Design the pinion by which a servo motor turns the first axis of a welding robot. The motor's shaft is 19 mm in diameter and 45 mm long from the flange face, with a 6 mm key that lies 8 to 43 mm from that face. The pinion drives a gear of 81 teeth, module 1.5, 20 degree pressure angle, on a centre distance of 81 mm; that gear's teeth lie 25 to 41 mm from the motor's flange. Everything passes through a 48 mm hole when the motor is fitted. Torque is 4.8 N m in steady work and 14 N m at peak, reversing constantly, in grease. We need 300 a year.

Centre distance and module leave 108 teeth for the pair, so the pinion has 27 and the ratio is 3:1. Its tip diameter is 43.5 mm, which passes the 48 mm hole.

At 14 N m the teeth carry 14 / 0.02025 = 690 N. Over 16 mm of contact, with a form factor of about 0.35, bending is 690 / (16 × 1.5 × 0.35) = 82 MPa. Wear matters more than strength here, so I use 42CrMo4 with induction-hardened teeth and grind the bore afterwards.

The teeth are 18 mm wide and overlap the gear by 1 mm at each side, which forgives small errors along the shaft. A hub of 35 mm diameter and 18 mm length lies toward the motor. It is smaller than the 36.75 mm root circle, so the hob runs out freely. An M5 set screw in the hub presses on the key and holds the pinion along the shaft.

The part in CadQuery (millimetres):

```python
"""J1 pinion. Its hub's end lies on z = 0, 6 mm from the motor's flange, and z runs away from the motor."""

import math
import cadquery as cq

LEAD_IN = 0.5
J1_MODULE = 1.5
J1_PINION = 27


def gear_outline(module, teeth, backlash=0.06):
    """Involute teeth of 20 degrees, the first one on x."""
    pitch, angle = module * teeth / 2, math.radians(20)
    base, root, tip = pitch * math.cos(angle), pitch - 1.25 * module, pitch + module

    def half_tooth(r):
        roll = math.acos(base / r)
        return (math.pi * module / 2 - backlash) / (2 * pitch) + math.tan(angle) - angle - math.tan(roll) + roll

    def at(r, turn):
        return r * math.cos(turn), r * math.sin(turn)

    low, step = max(base, root + 0.35 * module), 2 * math.pi / teeth
    heel = half_tooth(low) + 0.3 * module / root
    outline = cq.Workplane("XY").moveTo(*at(root, heel - step))
    for middle in (k * step for k in range(teeth)):
        outline = (
            outline.lineTo(*at(root, middle - heel))
            .lineTo(*at(low, middle - half_tooth(low)))
            .threePointArc(at(pitch, middle - half_tooth(pitch)), at(tip, middle - half_tooth(tip)))
            .threePointArc(at(tip, middle), at(tip, middle + half_tooth(tip)))
            .threePointArc(at(pitch, middle + half_tooth(pitch)), at(low, middle + half_tooth(low)))
            .lineTo(*at(root, middle + heel))
        )
    return outline.close()


shaft, key = 19, 6
hub, face, screw = (35, 18), 18, (5, 9)
keyway_depth = shaft / 2 + 2.8  # DIN 6885

length = hub[1] + face
gear = gear_outline(J1_MODULE, J1_PINION).extrude(face).translate((0, 0, hub[1]))
bore = cq.Workplane("XY").circle(shaft / 2).extrude(length)
keyway = cq.Workplane("XY").box(keyway_depth, key, length, centered=(False, True, False))
screw_hole = cq.Workplane("YZ", origin=(0, 0, screw[1])).circle(screw[0] / 2).extrude(hub[0])

result = (
    cq.Workplane("XY")
    .circle(hub[0] / 2)
    .extrude(hub[1])
    .union(gear)
    .cut(bore)
    .faces("<Z")
    .edges(cq.selectors.RadiusNthSelector(0))
    .chamfer(LEAD_IN)
    .cut(keyway)
    .cut(screw_hole)
)
```
